Needed 200 times a year, this is the left half of the cover round a walking robot's thigh; it meets the right half at the mid-plane and takes knocks, but no working load. From the knee axis (x forward, y left, z up), a 133 mm round band against which the thigh turns ends at z 250.5, M3 screws enter the thigh's frame at (−39, 9, 242) facing rearward and at (56, 22.5, 62) facing forward, and the 116 mm knee drive lies on the axis. The shank's side plates swing at y 41.5 through −15° to 135°, its frame sweeps no nearer than 66 mm to the axis and an ankle rod's end, from y 38.5 outward, no nearer than 63.6, and a stay above the knee reaches 27 mm behind the axis at z 50, with screw heads within 57.5 mm of the axis that reach y 38.5, and four M5 heads 66 to 69 mm from it that reach y 37.3. A 4 mm cable swings with the shank, and bends inward past the cover from y 44.5, 55 mm from the axis, to y 31, 68 mm from it.

A large, curved, thin cover at 200 a year justifies an aluminium mould, and PC-ABS takes knocks and paint. The half is pulled sideways, so its surface leaves the mid-plane with 1.5° of draft and its round rim at the knee has 1°. The wall is 2.5 mm.

The top matches the round band, with 1 mm between them for the turning joint. Lower down the section becomes boxy and ends in a drum of 63.5 mm radius round the knee. That stays at least 2.5 mm inside the frame's sweep and 1 mm short of the side plates, and a 4 mm round on its edge clears the rod's end and spares the cable a sharp corner.

The drum's inside lies at y 38, in the way of the screw heads round the drive. A 117.5 mm hole clears drive and heads, and the side is open above it too. The foremost M5 head stays half under the wall, only about 0.2 mm from it, but neither moves against the other, so a touch there does no harm.

The screws lie across the pull, so each gets a drafted ear that runs out to the wall. Their holes are drilled after moulding and take metal sleeves, because a screw head pressing on PC-ABS could crack it.

The model, in build123d:

```python
"""Left thigh shell. The origin lies 400 above the knee axis, which is at z = -400."""

import math
from bisect import bisect
from dataclasses import dataclass
from functools import cache
from itertools import accumulate
from build123d import *

COVER_PILOT, LEDGE_GAP = 1.2, 0.3  # a rear cover's register; its ledge stays so far off the driver board, which only the stator's posts hold
UP = (Align.CENTER, Align.CENTER, Align.MIN)


@dataclass(frozen=True)
class Drive:
    """One size of joint drive. Its output face is z = 0 and its body lies toward -z; +x is the way its cable leaves."""
    name: str
    od: float
    bolts: tuple  # through bolts: count, size, circle, length, depth of their heads' seat
    tie: float  # length of the two screws that keep the drive shut off the robot
    nose: float  # diameter inside the bolt heads
    proud: float  # output face above the housing
    lip: float  # depth of the seal
    seal: tuple  # shaft, bore
    roller: tuple  # crossed roller bearing: bore, outside, width
    out: tuple  # output screws: count, size, circle, length, grip
    dowel: float
    spigot: float  # output pilot
    gear: float  # length of the reducer
    motor: tuple  # outside, stack, end winding, stator bore, rotor bore, slots
    ball: tuple  # rotor bearings: name, bore, outside, width
    bore: float  # cable passage
    board: tuple  # gap to the windings, thickness, room for parts, width of the ledge, screw
    floor: float  # of the rear cover
    window: float  # rear pilot
    cable: float
    reach: float  # of the board's sockets, from the axis
    leads: tuple  # the stator's tinned leads: diameter, circle, angles of the three phases, angles of the thermistor's two
    tracks: tuple  # encoders: outside of the output's ring, circle of its sensor; bore and outside of the rotor's ring
    stack_pin: tuple  # two dowels through ring, housing and cover into the link: length, angle
    winding: tuple  # torque constant in N m per A of phase amplitude; rated and peak torque
    nose_ball: tuple = None  # a cycloid's eccentric shaft runs in this bearing in the carrier, and in one rotor bearing behind the motor
    eccentric: tuple = None  # that shaft: its bore inside the carrier's bearing, its shank and the bore in it; the z at which the output shaft steps down inside it
    pilot: float = 1.5  # of the registers inside the drive

    roller_top = property(lambda d: -d.proud - d.lip)
    gear_top = property(lambda d: d.roller_top - d.roller[2])
    gear_end = property(lambda d: d.gear_top - d.gear)
    stack_top = property(lambda d: d.gear_end - 0.5 - d.motor[2])
    stack_end = property(lambda d: d.stack_top - d.motor[1])
    board_face = property(lambda d: d.stack_end - d.motor[2] - d.board[0])
    board_back = property(lambda d: d.board_face - d.board[1])
    ledge = property(lambda d: d.board_back - LEDGE_GAP)
    housing_end = property(lambda d: d.ledge - COVER_PILOT)
    length = property(lambda d: d.floor + d.board[2] - d.board_back)
    split = property(lambda d: d.roller_top - round(d.roller[2] * 0.4))  # where output shaft and carrier meet
    hub_top = property(lambda d: d.gear_end - 0.5)
    hub_end = property(lambda d: d.board_face + 3.4)
    rear_ball = property(lambda d: d.hub_end + 1)  # the rear rotor bearing lies so deep in the hub, over its wave spring
    track_face = property(lambda d: d.board_face + 1.5)
    amps = property(lambda d: [round(torque / d.winding[0]) for torque in d.winding[1:]])  # rated, peak
    sun_end = property(lambda d: d.hub_top - round(d.ball[3] * 0.7))
    web = property(lambda d: d.gear_top - 2)  # the carrier's rear face
    shoulder = property(lambda d: d.eccentric[3] if d.eccentric else d.sun_end)  # of the output shaft
    tie_seat = property(lambda d: d.bolts[1] + 0.2 - d.length)
    board_circle = property(lambda d: d.motor[0] - d.board[3])
    dowel_angle = property(lambda d: 360 / d.out[0] * round(d.out[0] / 4))


LARGE = Drive("Large", 116, (12, 4, 108, 70, 11), 60, 100, 1, 4, (70, 80), (60, 90, 13), (8, 6, 48, 25, 6), 5, 30, 17,
              (100, 18, 5, 75, 62, 24), ("6804", 20, 32, 7), 17, (2.5, 1.6, 4.9, 6, 2.5), 1.5, 66, 6, 14,
              (3, 77, (40, 130, 220), (-35, -41)), (33.6, 27, 62, 68), (60, 90), (0.096, 3.2, 12), ("6805", 25, 37, 7), (23, 36, 29, -50))


def bores(points, diameter, top, end, plane=Plane.XY, mode=Mode.SUBTRACT):
    """Holes (or, added, bosses) at points of a plane, between two heights above it."""
    with Locations(*[plane.location * Pos(x, y, min(top, end)) for x, y in points]):
        Cylinder(diameter / 2, abs(top - end), align=UP, mode=mode)


def block(x0, x1, y0, y1, z0, z1, plane=Plane.XY, mode=Mode.ADD):
    with Locations(plane.location * Pos((x0 + x1) / 2, (y0 + y1) / 2, (z0 + z1) / 2)):
        Box(abs(x1 - x0), abs(y1 - y0), abs(z1 - z0), mode=mode)


AXIS = [(0, 0)]
X = Vector(1, 0, 0)
Y = Vector(0, 1, 0)
LEFT, RIGHT = 1, -1
THIGH = 400
SIDE = Plane((0, 0, 0), X, -Y)  # side outlines are drawn in x and z


def facing(origin, outward):
    return Plane(origin, z_dir=outward)


def outline(corners):
    """A face through corners (u, v) or (u, v, radius)."""
    with BuildSketch() as face:
        Polygon(*[c[:2] for c in corners], align=None)
        for c in corners:
            if len(c) > 2:
                fillet(face.vertices().sort_by_distance((*c[:2], 0))[0], c[2])
    return face.sketch


def prism(corners, plane, z0, z1, mode=Mode.ADD):
    extrude(plane.offset(z0) * outline(corners), z1 - z0, dir=plane.z_dir, mode=mode)


def across(points, diameter, y0, y1, mode=Mode.SUBTRACT):
    """Holes or drums along y, at points in x and z."""
    bores(points, diameter, -y0, -y1, SIDE, mode)


WALL, SEAM = 2.5, 0.15  # SEAM: half the gap between two covers
WELL = 6.6
WELL_GRIP = 2.5
DRAFT, WALL_DRAFT, SEAM_DRAFT = (math.tan(math.radians(angle)) for angle in (0.6, 1, 1.5))  # moulded covers: ears and rims, flat walls, flanks at the parting
EAR = 6  # half the width of a moulded cover's screw ear
LIMITER = (3.2, 4.5)  # a metal sleeve in each hole of a moulded cover takes the screw's force


def oval(z, back, front, half, n_back, n_front):
    """A section that is an ellipse where n is 2, and fuller where it is more."""
    mid, reach, points = (back + front) / 2, (front - back) / 2, []
    for k in range(28):
        c, s = math.cos(t := math.radians(360 * (k + 0.5) / 28 + 180)), math.sin(t)
        n = n_front if c > 0 else n_back
        r = (abs(c) ** n + abs(s) ** n) ** (-1 / n)
        points.append(Vector(mid + reach * r * c, half * r * s, z))
    return Wire([Edge.make_spline(points, periodic=True, parameters=list(range(29)))])


def parted(z, back, front, half, n_back, n_front):
    """An oval in two halves, which leave y = 0 with draft."""
    mid, reach, points = (back + front) / 2, (front - back) / 2, []
    for k in range(17):
        c, s = math.cos(t := math.radians(180 * k / 16)), math.sin(t)
        n = n_front if c > 0 else n_back
        r = (abs(c) ** n + abs(s) ** n) ** (-1 / n)
        points.append((mid + (reach - half * r * s * SEAM_DRAFT) * r * c, half * r * s))
    return Wire([Edge.make_spline([Vector(x, side * y, z) for x, y in points], parameters=list(range(17))) for side in (LEFT, RIGHT)])


def blended(z, points, blend, sharp=()):
    """Arcs through a ring of corners and middles; each corner that isn't sharp is blended."""
    count = len(points) // 2
    arcs = [Edge.make_three_point_arc(*[(*points[(2 * k + i) % len(points)], z) for i in range(3)]) for k in range(count)]
    ends = [[(arc @ t, arc % t) for t in ((k not in sharp) * blend / arc.length, 0.5, 1 - (k + 1 not in sharp) * blend / arc.length)] for k, arc in enumerate(arcs)]
    edges = []
    for k, (side, following) in enumerate(zip(ends, ends[1:] + ends[:1]), 1):
        (p, out), (q, on) = side[2], following[0]
        edges.append(Edge.make_three_point_arc(*[point for point, _ in side]))
        if k not in sharp:
            edges.append(Edge.make_bezier(p, p + out * blend * 0.6, q - on * blend * 0.6, q))
    return Wire(edges)


def boxed(z, front, front_x, front_y, half, back_x, back_y, back, blend):
    """A section of four crowned sides that meet in blended creases at (front_x, front_y) and (back_x, back_y)."""
    mid = (front_x + back_x) / 2
    return blended(z, [(front_x, -front_y), (front, 0), (front_x, front_y), (mid, half), (back_x, back_y), (back, 0), (back_x, -back_y), (mid, -half)], blend)


def creased(z, front, front_x, front_y, half, back_x, back_y, back, blend):
    """The same with flanks that are widest at x = 0, and leave it with draft."""
    ahead, behind = (Edge.make_tangent_arc((0, half), (math.copysign(1, x), -SEAM_DRAFT), (x, y)) @ 0.5 for x, y in ((front_x, front_y), (back_x, back_y)))
    flank = [(front_x, front_y), (ahead.X, ahead.Y), (0, half), (behind.X, behind.Y), (back_x, back_y)]
    return blended(z, [(front_x, -front_y), (front, 0), *flank, (back, 0), *[(x, -y) for x, y in flank[:0:-1]]], blend, (2, 5))


INWARD = {**dict.fromkeys((oval, parted), (0, 1, -1, -1, 0, 0)), **dict.fromkeys((boxed, creased), (0, -1, -0.9, -0.9, -1, 0.9, -0.9, 1, -0.3))}


def even(rows, count):
    """Rows at even steps, on curves that pass through the given ones and never overshoot them."""
    steps = [math.hypot(b[0] - a[0], max(abs(v - u) for u, v in zip(a[1:5], b[1:5]))) for a, b in zip(rows, rows[1:])]
    rates = [[(v - u) / h for u, v in zip(a, b)] for a, b, h in zip(rows, rows[1:], steps)]
    slopes = [rates[0], *([2 * p * q / (p + q) if p * q > 0 else 0 for p, q in zip(a, b)] for a, b in zip(rates, rates[1:])), rates[-1]]
    run, out = [0, *accumulate(steps)], []
    for i in range(count):
        s = run[-1] * i / (count - 1)
        k = min(bisect(run, s) - 1, len(steps) - 1)
        t, h = (s - run[k]) / steps[k], steps[k]
        out.append([(1 + 2 * t) * (1 - t) ** 2 * a + t * (1 - t) ** 2 * h * p + t * t * (3 - 2 * t) * b + t * t * (t - 1) * h * q for a, b, p, q in zip(rows[k], rows[k + 1], slopes[k], slopes[k + 1])])
    return out


@cache
def skin(section, rows, wall=0.0, shut=(False, False), count=16):
    """A smooth solid through rows that rise in z. With wall: the room inside it, which runs out past an end that isn't shut."""
    rows = even(rows, count)
    if wall:
        first, last = rows[0][0] + wall, rows[-1][0] - wall
        inset = []
        for k, row in enumerate(rows):
            a, b = rows[max(k - 1, 0)], rows[min(k + 1, len(rows) - 1)]
            lean = [(q - p) / (b[0] - a[0]) for p, q in zip(a, b)]
            sink = sum(-s * w / math.hypot(1, s) for s, w in zip(lean[1:4], INWARD[section][1:4])) / 3  # a sloping wall's inside lies along its normal
            inset.append([row[0] + wall * sink, *(v + w * wall * (math.hypot(1, s) - abs(s * sink)) for v, w, s in zip(row[1:], INWARD[section][1:], lean[1:]))])
        rows = [row for row in inset if (row[0] >= first or not shut[0]) and (row[0] <= last or not shut[1])]
        for end, inner, reach in ((0, 1, first - wall - 1), (-1, -2, last + wall + 1)):
            if not shut[end]:
                t = (reach - rows[end][0]) / (rows[end][0] - rows[inner][0])
                rows[end] = [u + (u - v) * t for u, v in zip(rows[end], rows[inner])]
    return Solid.make_loft([section(*row) for row in rows])


def ear(well, pull, lap):
    """A drafted strip along the pull, from a screw to a moulded cover's wall."""
    plane, ends = Plane(well.origin, pull, well.z_dir), []
    for x in (-EAR, 120):
        half, under, over = EAR + x * DRAFT, (lap - x) * DRAFT, WELL_GRIP + x * DRAFT
        ends.append(Wire.make_polygon([plane.from_local_coords((x, y, z)) for y, z in ((-half, under), (half, under), (half, over), (-half, over))]))
    return Solid.make_loft(ends, ruled=True)


def drill_ears(wells):
    """The limiter's hole in each ear, and the driver's in the wall over it."""
    for plane in wells:
        bores(AXIS, LIMITER[1], -1, WELL_GRIP + 1, plane)
        bores(AXIS, WELL, WELL_GRIP + 1, 90, plane)


YAW_Z = -150
KNEE_Y = 41.5
KNEE_DRUM = 63.5
BEAM = KNEE_Y - LARGE.bolts[4]
HUB_FLAT = -39
THIGH_ROWS = ((-408, -20, 61, 39, 5, 5), (-385, -24, 66, 39.5, 5, 5), (-345, -24, 70, 40.2, 5, 5), (-315, -18, 72, 42.5, 4.2, 4), (-285, -20, 73, 47, 3.6, 3.4), (-250, -34, 73, 53.5, 3, 2.9),
              (-212, -56, 72.5, 60.5, 2.5, 2.5), (-180, -66.5, 70.5, 65, 2.2, 2.2), (YAW_Z - 0.5, -67, 67.5, 66.5, 2, 2))
THIGH_WELLS = {s: [facing((HUB_FLAT, s * 9, YAW_Z - 8), -X), facing((56, s * (BEAM - 8), -338), X)] for s in (LEFT, RIGHT)}


def knee_drum(inset):
    r, half = KNEE_DRUM - inset, KNEE_Y - 1 - inset
    section = outline([(0, -1), (r, -1), (r - half * WALL_DRAFT, half, 4 - inset), (0, half)])
    return Plane((0, 0, -THIGH), X, Y) * Solid.revolve((Plane.XZ * section).face(), 360, Axis.Z)


@cache
def thigh_forms(side):
    """A shell's outside, and the room in it."""
    rim = THIGH_ROWS[-1][0]
    with BuildPart() as body:
        add([skin(parted, THIGH_ROWS), knee_drum(0)])
        prism([(-10, rim), (90, rim - 100 * DRAFT), (90, rim + 5), (-10, rim + 5)], Plane.YZ, -90, 90, Mode.SUBTRACT)
        across([(0, -THIGH)], LARGE.od + 1.5, -50, 50)
        opening = outline([(-34, -354), (-16, -334, 30), (19, -333, 6), (31, -321), (36, -339, 6), (52, -356), (52, -385), (0, -400)])  # in the side, above the knee
        extrude(SIDE.offset(-29) * opening, 20, dir=Y, taper=-1, mode=Mode.SUBTRACT)
    with BuildPart() as room:
        add([skin(parted, THIGH_ROWS, WALL), knee_drum(WALL)])
        add([ear(well, Y, 8) for well in THIGH_WELLS[LEFT]], mode=Mode.SUBTRACT)
    return [form.part if side == LEFT else form.part.mirror(Plane.XZ) for form in (body, room)]


side = LEFT

body, room = thigh_forms(side)
with BuildPart() as shell:
    add(body)
    add(room, mode=Mode.SUBTRACT)
    block(-100, 100, side * SEAM, -side * 100, -500, 0, mode=Mode.SUBTRACT)
    drill_ears(THIGH_WELLS[side])

result = shell.part
```
